This gear drives the output of a model-aircraft servo and takes the highest tooth load in it: 82 mN m, with 56 N left at the teeth after friction, when a flap jams. It turns on a fixed, hardened 1 mm pin together with an aluminium wheel 1.5 mm thick with a round 3 mm bore; from that wheel's underside, the brass output gear's teeth lie at 1.9 to 5.5 mm and a ceiling at 5.8 mm. The output gear is a sector of 15 teeth, spaced as 30 to the full circle, of module 0.3, 25 degrees and -0.3 shift, 5.85 mm away. Speed is about 290 rpm, in grease; make 100,000 a year.

The 56 N falls on slim teeth over a thin rim. I therefore make this gear of 42CrMo4 at about 30 HRC, which can still be turned and hobbed as bought. A shift of +0.3 matches the output gear.

The root circle is 2.13 mm and the bore 1.03 mm, so the rim is 0.55 mm. A bush would take most of that; the steel runs directly on the greased pin.

The lowest 1.5 mm of the teeth is turned down to 3.03 mm and pressed into the wheel's 3 mm bore. I estimate that it slips at 240 mN m, still to be tested. Full teeth run from 1.5 to 5.5 mm and cover the output's whole width. A 2 mm collar above them is the thrust face.

The model, in FreeCAD:

```python
"""Pinion 3."""

import math

import FreeCAD as App
import Part
from FreeCAD import Vector

DECK = 17  # height of the deck under the gears, from the underside of the servo's case
LEAD_IN = 0.2
MODULE = 0.3
BACKLASH = 0.015


class Gear:
    def __init__(self, teeth, shift, addendum, angle, backlash=BACKLASH):
        self.teeth = teeth
        self.shift = shift
        self.addendum = addendum
        self.angle = angle
        self.backlash = backlash


PINIONS = [Gear(7, 0.55, 0.85, 20), Gear(7, 0.55, 0.85, 20), Gear(9, 0.55, 0.85, 20), Gear(9, 0.3, 0.9, 25)]  # motor, gears 1 to 3
WHEEL_T = {1: 0.8, 2: 1, 3: 1.5, 4: 3.6}  # 4 is the output
WHEEL_BORE = {1: 2.5, 2: 3, 3: 3}  # reamed round; the lands of the pinion's stub teeth grip it
SPIGOT_PRESS = {1: 0.02, 2: 0.03, 3: 0.03}  # less on the brass pinion, whose bore would close
RUNNING, BREAK = 0.03, 0.1
PIN_D = 1
POT_BORE = 1.5  # of all that the potentiometer's shaft passes: its bush, pinion 2 and the output
PINION_BORE = {1: PIN_D + RUNNING, 2: POT_BORE, 3: PIN_D + RUNNING}
PAD_H, WHEEL_GAP, END_PLAY, PLAY = 0.15, 0.4, 0.1, 0.05  # the wheels' faces stay apart through all of the end play
THRUST_D, THRUST_H = {1: 1.6, 2: 2.2, 3: 2}, 0.15  # plain collar on top of each pinion, so that no tooth ends rub
WHEEL_Z = {n: DECK + PAD_H + sum(WHEEL_T[k] + WHEEL_GAP for k in range(1, n)) for n in WHEEL_T}
GEAR_TOP = WHEEL_Z[4] + WHEEL_T[4]
PINION_L = {1: WHEEL_Z[3] - PLAY - WHEEL_Z[1], 2: WHEEL_Z[4] - END_PLAY - WHEEL_Z[2], 3: GEAR_TOP + THRUST_H - WHEEL_Z[3]}


def tip_d(gear):
    return MODULE * (gear.teeth + 2 * gear.addendum + 2 * gear.shift)


def root_d(gear):
    return MODULE * (gear.teeth - 2.5 + 2 * gear.shift)


def polar(r, angle):
    return Vector(r * math.cos(angle), r * math.sin(angle), 0)


def spline(points):
    curve = Part.BSplineCurve()
    curve.interpolate(points)
    return curve.toShape()


def half_tooth(gear, r):
    """The angle from a tooth's middle to its involute flank at radius r."""
    angle, pitch_r = math.radians(gear.angle), MODULE * gear.teeth / 2
    thickness = MODULE * (math.pi / 2 + 2 * gear.shift * math.tan(angle)) - gear.backlash
    roll = math.acos(min(pitch_r * math.cos(angle) / r, 1))
    return thickness / (2 * pitch_r) + math.tan(angle) - angle - math.tan(roll) + roll


def gear_outline(gear, z=0):
    """Involute teeth, the first on +x."""
    tip_r, root_r = tip_d(gear) / 2, root_d(gear) / 2
    start_r = max(MODULE * gear.teeth / 2 * math.cos(math.radians(gear.angle)), root_r)
    radii = [start_r + (tip_r - start_r) * (k / 5) ** 1.5 for k in range(6)]
    pitch, foot = 2 * math.pi / gear.teeth, half_tooth(gear, start_r)
    edges = []
    for tooth in range(gear.teeth):
        middle = tooth * pitch
        flanks = [[polar(r, middle + side * half_tooth(gear, r)) for r in radii] for side in (-1, 1)]
        root_start, root_end = polar(root_r, middle + foot), polar(root_r, middle + pitch - foot)
        edges += [
            Part.LineSegment(polar(root_r, middle - foot), flanks[0][0]).toShape(),
            spline(flanks[0]),
            Part.Arc(flanks[0][-1], polar(tip_r, middle), flanks[1][-1]).toShape(),
            spline(flanks[1]),
            Part.LineSegment(flanks[1][0], root_start).toShape(),
            Part.Arc(root_start, polar(root_r, middle + pitch / 2), root_end).toShape(),
        ]
    return Part.Face(Part.Wire(edges)).translated(Vector(0, 0, z))


def pinion_sizes(n):
    """Length, bore and outside of the turned blank, as (radius, z) from the lower end."""
    blank_r = tip_d(PINIONS[n]) / 2 + 1  # clear of the teeth, whose outline gives the tips
    spigot_r, teeth_top = (WHEEL_BORE[n] + SPIGOT_PRESS[n]) / 2, PINION_L[n] - THRUST_H
    return PINION_L[n], PINION_BORE[n], [(spigot_r - BREAK, 0), (spigot_r, LEAD_IN), (spigot_r, WHEEL_T[n]), (blank_r, WHEEL_T[n]),
                                         (blank_r, teeth_top), (THRUST_D[n] / 2, teeth_top), (THRUST_D[n] / 2, PINION_L[n])]


n = 3

length, bore, outside = pinion_sizes(n)
profile = [(bore / 2, length), (bore / 2, BREAK), (bore / 2 + BREAK, 0)] + outside
# drawn on -x, so that the seam falls in a gap between two teeth
points = [Vector(-r, 0, z) for r, z in profile]
blank = Part.Face(Part.makePolygon(points + points[:1])).revolve(Vector(0, 0, 0), Vector(0, 0, 1), 360)
teeth = gear_outline(PINIONS[n], -1).extrude(Vector(0, 0, length + 2))

result = blank.common(teeth)
Part.show(result)
```
